A folding multicopter arm turns about this pin, six to an aircraft, 240 a year. Heights are from the arm tube's axis. The outer half of the joint is a fork. Its upper cheek runs from 5.2 to 8.5 mm and is bored 8 mm. Its lower cheek runs from -12 to -5 mm, is bored 5 mm, and has an 8.5 mm counterbore from below up to -8.6 mm. Between the cheeks lies a tongue with two flanged bronze bushes, bored 5 mm, whose 8.5 mm flanges end at ±5 mm. An M3 x 8 button screw with disc springs 1.55 mm high sits in the counterbore and must load the bushes with 1 kN, so that friction holds a folded arm. When the joint is latched, the tongue pulls the pin sideways with 1,400 N. Nothing may stand above the upper cheek. Outdoor use, dry weather.

The pin has to clamp the bushes as well as carry shear, so it is a headed pin drawn down from below.

The head is 7.97 mm across and 3.5 mm high. It rests on the upper bush's flange and ends flush with the cheek. The 4.97 mm shank stops 0.3 mm short of the springs' seat, so the screw loads the springs and can't bottom on the pin. Nothing keys the pin to the fork. The lower cheek rubs on its flange with 0.135 × 1,000 N × 3.35 mm = 0.45 N m. At the top the pin stays with the bush, and the screw's head slips on the springs' inner edge instead, with 0.135 × 1,000 N × 1.7 mm = 0.23 N m. Together that is about 0.7 N m. This slip could unscrew the M3, so it goes in with medium thread-locker.

The M3 thread is 7 mm deep, and its hole passes the lower shear plane. There 12.3 mm² is left, and half the pull gives 700/12.3 = 57 MPa.

I turn it from 420 stainless, harden it to HRC 48 and grind both diameters, because they turn in the fork's bores. No wheel grinds into a sharp corner: a radius of 0.2 mm left under the head would ride on the bush's edge and lift the head about 0.1 mm above the cheek. So the shank has an undercut 1 mm wide and 0.2 mm deep right under the head, turned before hardening. Its corner has a radius of 0.2 mm, which reaches no further out than the shank and so clears the bush; the 16.4 mm² left there is still more than at the hole. A slot 1.5 mm wide in the head holds it while the screw is tightened.

CAD program (FreeCAD, mm):

```python
"""Hinge pin. Its head lies flush in the upper cheek. A screw and disc springs, sunk in the lower one, draw it on the bushes; about 0.7 N m of friction, there and under the screw's head, keeps a folded arm where it is."""

import math

import FreeCAD as App
import Part
from FreeCAD import Vector

KNUCKLE_Z = (-12, 8.5)
TONGUE_H = 4
HINGE_D = 5
BUSH_PRESS = 0.03
BUSH_FLANGE_T = 1
FORK_GAP = TONGUE_H + BUSH_FLANGE_T
HINGE_HEAD, HINGE_SLOT, HINGE_TAP, HINGE_RECESS = 8, (1.5, 1), 7, (8.5, 3.4)

HINGE_SEAT = KNUCKLE_Z[0] + HINGE_RECESS[1]
HINGE_TOP = KNUCKLE_Z[1]
HINGE_END = HINGE_SEAT + 0.3
HINGE_UNDERCUT = (1, 0.2)  # width and depth; the grinding wheel runs out here, under the head


def hinge_pin_profile():
    """From the tapped end up to the head."""
    shank, head = (HINGE_D - BUSH_PRESS) / 2, (HINGE_HEAD - BUSH_PRESS) / 2
    width, depth = HINGE_UNDERCUT
    neck = shank - depth
    bend = depth * (1 - math.sqrt(0.5))
    arc_start = Vector(neck, 0, FORK_GAP - depth)
    arc_end = Vector(neck + depth, 0, FORK_GAP)
    lower = Part.makePolygon([
        Vector(0, 0, HINGE_END),
        Vector(shank - 0.4, 0, HINGE_END),
        Vector(shank, 0, HINGE_END + 0.4),
        Vector(shank, 0, FORK_GAP - width),
        Vector(neck, 0, FORK_GAP - width),
        arc_start,
    ])
    arc = Part.Arc(arc_start, Vector(neck + bend, 0, FORK_GAP - bend), arc_end).toShape()
    upper = Part.makePolygon([
        arc_end,
        Vector(head, 0, FORK_GAP),
        Vector(head, 0, HINGE_TOP),
        Vector(0, 0, HINGE_TOP),
        Vector(0, 0, HINGE_END),
    ])
    return Part.Face(Part.Wire(lower.Edges + [arc] + upper.Edges))


wide, deep = HINGE_SLOT
pin = hinge_pin_profile().revolve(Vector(0, 0, 0), Vector(0, 0, 1), 360)
hole = Part.makeCylinder(3 / 2, HINGE_TAP + 2, Vector(0, 0, HINGE_END))
slot = Part.makeBox(2 * HINGE_HEAD, wide, deep, Vector(-HINGE_HEAD, -wide / 2, HINGE_TOP - deep))

result = pin.cut(hole).cut(slot)
Part.show(result)
```
